- Frame that holds a rover's instruments on its 38 mm body tube; about 0.4 kg, jolted by 50 mm drops. No tether load.
- Datum: tube middle and axis; x along it, y backward, z up.
- Tube: M2.5 screws on its crest at x = ±49 and ±78, in 4.5 mm steel sleeves whose 7 mm flange bears at z = 21.3.
- Depth camera: 178 × 25 × 31 mm, rounded ends, underside at z = 23.5, front at y = −7. It must come off for service.
- Headlamps: backs at y = −22.3, x = ±62, taped on.
- Circuit board: M2.5 screws in heat-set inserts 3.5 mm wide and 4 mm long, holes at x = ±47, z = 25 and 48, front at y = 31.5.
- Deck screws, 2.2 mm tapping: sensor bracket, which is also the camera's second stop, x = −78.5 and −56.5, y = −11.5; camera stop, x = 79.3 and 86.8, y = −14.6.
- Field shell: rests on two seats 9 mm square, x = ±35.5, y = 4.5, z = 58.5.
- USB hub: 50 × 24 mm, x = 66, z = 0, front at y = 26.5, tied on.
- Keep open: driving camera, x = −23 to 7.5 in front; infrared bar on the tube's crest, x = −14 to 7, y = −10 to 5, top at z = 23.2; behind, tail mount, x = ±17.5 up to z = 12.1, and hatch, x = −81 to −18.5 up to z = 9.
- Wheel parts turn beyond x = ±94.5.
- 35 °C, wet. Two a year.

One printed piece can meet all these seats, and at two a year it is quick to reprint when an instrument changes. I use PLA, which is stiff but must be kept out of strong sun.

The body is a 185 mm saddle that rests on the tube's crest under a flat deck at z = 23.5. Steel sleeves take the screws' preload, so the plastic can't creep loose.

Two arms 15 mm wide and 4 mm thick reach over the depth camera. Small 0.8 mm barbs hold it until separate front stops are screwed on, and a clip with 0.2 mm of play rounds each end. I print the frame on end, so the arms bend along their layers.

The posts behind the arms also carry the board on four standoffs. The insert holes there are drawn 3.5 mm, as wide as the inserts themselves, so the knurls would find no plastic to grip: they must be narrowed to about 3.2 mm before printing. Pads in front take the lamps, and two slotted ribs behind take the hub's ties. A gap in the deck clears the driving camera, and a shallow channel takes sensor leads to the back.

CAD program (CadQuery, mm):

```python
"""Harness."""

import cadquery as cq

SIDES = (1, -1)  # left, right
TUBE_D = 38
TUBE_R = TUBE_D / 2
CAP_SCREW_X = 78
FRONT_SCREW_X = 49
HATCH_XS = (-81, -18.5)
HATCH_W = 18
HARNESS_HALF, DECK, PAD_Y, WALL_Y = 92.5, 23.5, -22, 22.5
CHANNEL_PLAY = 0.2
GAP_X0, GAP_X1, GAP_BACK = -23, 7.5, 6  # the driving camera looks through it, and the infrared bar stands in it
PAD_LOW = {1: -18, -1: -12}
WALL_LOW, TAB_LOW, MOUNT_PLAY = 6, -12, 0.4
ARM_X0, ARM_X1, ARM_FRONT, ARM_T, ARM_GUSSET = 28, 43, -4, 4, 6
BARB_L, BARB_H = 1.8, 0.8  # they hold the sensor until its two stops are screwed on
STUD_W, STUD_H, STUD_Y, STUD_R = 9, 6, 4.5, 2.5  # seats for the field shell
POST_X1, POST_Y0, POST_Y1, SHELF_T = 52, 24.3, 29, 4
CLIP_Y0, CLIP_W, CLIP_T, CLIP_PLAY, CLIP_REACH = -6, 15, 3.3, 0.2, 4
LEAD_WAY_X, LEAD_WAY_W, LEAD_WAY_H = -18.5, 9, 2.5
SLEEVE_D = 4.5
SLEEVE_L = 2.5
SLEEVE_FLANGE = (7, 0.5)
SLEEVE_PLAY = 0.3
SPOT_Z = TUBE_R - 0.2
SLEEVE_SEAT = SPOT_Z + SLEEVE_L
TIE_XS, TIE_W, TIE_T, RIB_W, RIB_Y = (48, 84), 3.6, 1.2, 9, 26.5
INSERT_D = 3.5
STANDOFF_D = 7
STANDOFF_H = 2.5
SENSOR_L = 178
SENSOR_H = 25
SENSOR_FRONT = -7
SENSOR_Z, SENSOR_TOP = DECK + SENSOR_H / 2, DECK + SENSOR_H
STOP_X = 83
STOP_FOOT = 11
STOP_T = 4
STOP_PITCH = 7.5
STOP_Y = SENSOR_FRONT - 0.1
RANGER_X = -67.5
RANGER_Y = -14.5
FOOT_W = 6
FOOT_SCREW_PITCH, PILOT_D, PILOT_DEEP = 22, 1.7, 9
BOARD_Z = 36.5
BOARD_HOLES = [(x, z) for x in (-47, 47) for z in (-11.5, 11.5)]
BOARD_Y = POST_Y1 + STANDOFF_H
HUB_L = 50
HUB_H = 24
HUB_X = 66
HUB_Z = 0
TAIL_W = 16
TAIL_PLAY = 0.2
MOUNT_HALF = 17.5
CHEEK_T = 4
CHEEK_Z = (TAIL_W + TAIL_PLAY) / 2 + CHEEK_T


def slab(*spans):
    """A block between two values on each of X, Y and Z."""
    corner = tuple(min(span) for span in spans)
    return cq.Workplane("XY", origin=corner).box(*[abs(b - a) for a, b in spans], centered=False)


def facing_front(y):
    """A workplane at y whose normal points ahead; its X and Y are the robot's X and Z."""
    return cq.Workplane("XZ", origin=(0, y, 0))


def facing_up(z):
    """A level workplane at z."""
    return cq.Workplane("XY", origin=(0, 0, z))


TUBE_TOP_HOLES = [side * x for side in SIDES for x in (FRONT_SCREW_X, CAP_SCREW_X)]  # the screws on the tube's crest
STOP_SCREWS = [(side * STOP_PITCH / 2, -(STOP_FOOT + STOP_T) / 2) for side in SIDES]
FOOT_SCREWS = [*[(RANGER_X + side * FOOT_SCREW_PITCH / 2, RANGER_Y + FOOT_W / 2) for side in SIDES], *[(STOP_X + x, STOP_Y + y) for x, y in STOP_SCREWS]]

channel = TUBE_R + CHANNEL_PLAY
arm_top = SENSOR_TOP + ARM_T
arm = (
    cq.Sketch()
    .polygon([
        (ARM_FRONT, arm_top), (ARM_FRONT, SENSOR_TOP - BARB_H / 2), (ARM_FRONT + BARB_H, SENSOR_TOP - BARB_H),
        (ARM_FRONT + BARB_L, SENSOR_TOP), (POST_Y0, SENSOR_TOP), (POST_Y0, DECK), (POST_Y1, DECK), (POST_Y1, arm_top),
        (ARM_FRONT, arm_top),
    ])
    .vertices(cq.selectors.NearestToPointSelector((POST_Y0, SENSOR_TOP, 0)))
    .fillet(ARM_GUSSET)
)

# A saddle over the tube, with a lamp pad in front on each side
harness = slab((-HARNESS_HALF, HARNESS_HALF), (PAD_Y, WALL_Y), (WALL_LOW, DECK))
for side in SIDES:
    harness = harness.union(slab((0, side * HARNESS_HALF), (PAD_Y, 0), (PAD_LOW[side], WALL_LOW)))
# A tab behind it for the USB hub
harness = harness.union(slab((HUB_X - HUB_L / 2, HARNESS_HALF), (0, WALL_Y), (TAB_LOW, WALL_LOW)))
for x in TIE_XS:
    harness = harness.union(slab((x - RIB_W / 2, x + RIB_W / 2), (WALL_Y, RIB_Y), (TAB_LOW, HUB_Z + HUB_H / 2)))
    harness = harness.cut(slab((x - TIE_W / 2 - 0.5, x + TIE_W / 2 + 0.5), (WALL_Y, WALL_Y + TIE_T + 1), (TAB_LOW, DECK)))
tube_way = (
    cq.Workplane("YZ")
    .moveTo(-channel, -CHANNEL_PLAY - TUBE_D)
    .lineTo(-channel, -CHANNEL_PLAY)
    .threePointArc((0, channel - CHANNEL_PLAY), (channel, -CHANNEL_PLAY))
    .lineTo(channel, -CHANNEL_PLAY - TUBE_D)
    .close()
    .extrude(HARNESS_HALF, both=True)
)
harness = harness.cut(tube_way)
harness = harness.cut(slab((GAP_X0, GAP_X1), (PAD_Y, GAP_BACK), (-TUBE_D, DECK)))

# Clamp arms on two posts, which also carry the instrument board
harness = harness.union(slab((-POST_X1, POST_X1), (WALL_Y, POST_Y1), (DECK - SHELF_T, DECK)))
for side in SIDES:
    clamp = cq.Workplane("YZ", origin=(side * ARM_X0, 0, 0)).placeSketch(arm).extrude(side * (ARM_X1 - ARM_X0))
    harness = harness.union(clamp)
    harness = harness.union(slab((side * ARM_X1, side * POST_X1), (POST_Y0, POST_Y1), (DECK, arm_top)))
studs = (
    facing_up(arm_top)
    .pushPoints([(side * (ARM_X0 + ARM_X1) / 2, STUD_Y) for side in SIDES])
    .rect(STUD_W, STUD_W)
    .extrude(STUD_H)
    .edges("|Z")
    .fillet(STUD_R)
)
harness = harness.union(studs)
board_points = [(x, BOARD_Z + z) for x, z in BOARD_HOLES]
harness = harness.union(facing_front(POST_Y1).pushPoints(board_points).circle(STANDOFF_D / 2).extrude(-STANDOFF_H))
harness = harness.cut(facing_front(BOARD_Y).pushPoints(board_points).circle(INSERT_D / 2).extrude(BOARD_Y - POST_Y0))

# A clip round each end of the depth sensor
centre, inside = SENSOR_L / 2 - SENSOR_H / 2, SENSOR_H / 2 + CLIP_PLAY
clips = (
    facing_front(CLIP_Y0 + CLIP_W)
    .pushPoints([(centre, SENSOR_Z), (-centre, SENSOR_Z)])
    .circle(inside + CLIP_T)
    .circle(inside)
    .extrude(CLIP_W)
    .cut(slab((-centre - CLIP_REACH, centre + CLIP_REACH), (CLIP_Y0, CLIP_Y0 + CLIP_W), (SENSOR_Z - SENSOR_H, SENSOR_Z + SENSOR_H)))
)
harness = harness.union(clips)

# Holes and ways
harness = harness.cut(slab((-MOUNT_HALF - MOUNT_PLAY, MOUNT_HALF + MOUNT_PLAY), (0, WALL_Y), (0, CHEEK_Z + MOUNT_PLAY)))
harness = harness.cut(slab((HATCH_XS[0] - 1, 0), (0, WALL_Y), (0, HATCH_W / 2 + 0.5)))
crest_points = [(x, 0) for x in TUBE_TOP_HOLES]
harness = harness.cut(facing_up(0).pushPoints(crest_points).circle((SLEEVE_D + SLEEVE_PLAY) / 2).extrude(DECK))
# The flange seats also clear the ends of the clips above the deck
harness = harness.cut(
    facing_up(SLEEVE_SEAT).pushPoints(crest_points).circle(SLEEVE_FLANGE[0] / 2 + SLEEVE_PLAY).extrude(SENSOR_Z - SLEEVE_SEAT)
)
harness = harness.cut(facing_up(DECK).pushPoints(FOOT_SCREWS).circle(PILOT_D / 2).extrude(-PILOT_DEEP))
harness = harness.cut(slab((LEAD_WAY_X - LEAD_WAY_W / 2, LEAD_WAY_X + LEAD_WAY_W / 2), (0, WALL_Y), (DECK - LEAD_WAY_H, DECK)))
harness = harness.cut(slab((LEAD_WAY_X - LEAD_WAY_W / 2, LEAD_WAY_X + LEAD_WAY_W / 2), (WALL_Y, POST_Y1), (0, DECK)))

result = harness
```
